A weather cover for a 24 GHz obstacle radar on a spraying drone. Measured from the rim of the radar's metal base, z along the axis:

- Base rim: 110.2 mm outside. A spigot 107.4 mm across, tapering to 107.0, rises 5 mm from it.
- Antenna: 84 x 24 mm in section, up to z = 117. It looks out through the side wall.
- On one of the two radars of each aircraft, a clamp 9 mm wide grips the cover at z = 113 to 122. Its bore tapers from 110.0 to 109.8 mm away from the base. It carries part of the radar's weight.
- Sun, rain, dust, pesticide and a daily hose wash. No water may reach the antenna.
- 40,000 a year.

The cover has to pass radar waves and survive years of sun, so it is unpainted ASA: no metal and no pigment layer in the beam.

It is a closed drum with a wall of 3.7 mm above its joint. The same thickness all round treats every direction alike. At 24 GHz the wave is 12.5 mm long in air and about 7.5 mm in ASA, whose permittivity is about 2.8. A wall reflects least when it is half of that thick, 3.7 mm, and most at a quarter, 1.9 mm. A wall of 2.2 mm would be close to the worst: it throws back about a fifth of the power at each pass. So the wall and roof are 3.7 mm thick, which adds about 75 g. Only the mouth is 2.2 mm, for the joint; from 6 mm above the rim, 1 mm clear of the spigot, it thickens inward over 4.5 mm. That narrow strip reflects more than the rest. Some reflection remains even at 3.7 mm and has to be measured.

Inside, the mouth is 107.6 mm. That leaves 0.1 mm round the spigot's foot and 0.25 mm round its top for a glue joint, which also seals it. The drum is 127 mm high, which puts its roof 6.3 mm above the antenna.

The outside narrows from 112 mm at the mouth to 109.7 mm at the top. This half degree is the mould's draft, and it gives the clamp's tapered bore a matching seat at z = 113 to 122. The roof's edge has a 4 mm radius outside and 2 mm inside. The drum leaves the mould along its axis without slides.

The part in build123d (millimetres):

```python
"""Radome. Here z = 0 is the underside of the radar's base, 44 mm below its rim."""

from build123d import *

UP = (0, 0, 1)
RADOME_D = 112
RADOME_Z = 44
RADAR_TOP = 171
RADOME_WALL = 3.7  # half a wave in ASA at 24 GHz


def spot(frame, *point):
    return (frame * Pos(*point)).position


def heading(frame, way):
    return spot(frame, *way) - frame.position


def outline(corners, on=Plane.XY):
    """A sketch through corners (x, y) or (x, y, radius)."""
    with BuildSketch(on) as flat:
        Polygon(*(c[:2] for c in corners), align=None)
        for x, y, r in (c for c in corners if len(c) > 2 and c[2]):
            fillet(flat.vertices().sort_by_distance((x, y, 0))[0], r)
    return flat.sketch


def spun(profile, at=Location(), mode=Mode.ADD):
    """A profile of (radius, z) revolved about z."""
    return revolve(outline(profile, Plane(at * Rot(0, 0, 40) * Plane.XZ.location)), Axis(at.position, heading(at, UP)), mode=mode)


r = RADOME_D / 2
with BuildPart() as dome:
    spun([(r, RADOME_Z), (r - 1.15, RADAR_TOP, 4), (0, RADAR_TOP), (0, RADAR_TOP - RADOME_WALL), (r - 1.15 - RADOME_WALL, RADAR_TOP - RADOME_WALL, 2),
          (r - 0.1 - RADOME_WALL, RADOME_Z + 10.5), (r - 2.25, RADOME_Z + 6), (r - 2.2, RADOME_Z)])  # thinner round the base's spigot

result = dome.part
```
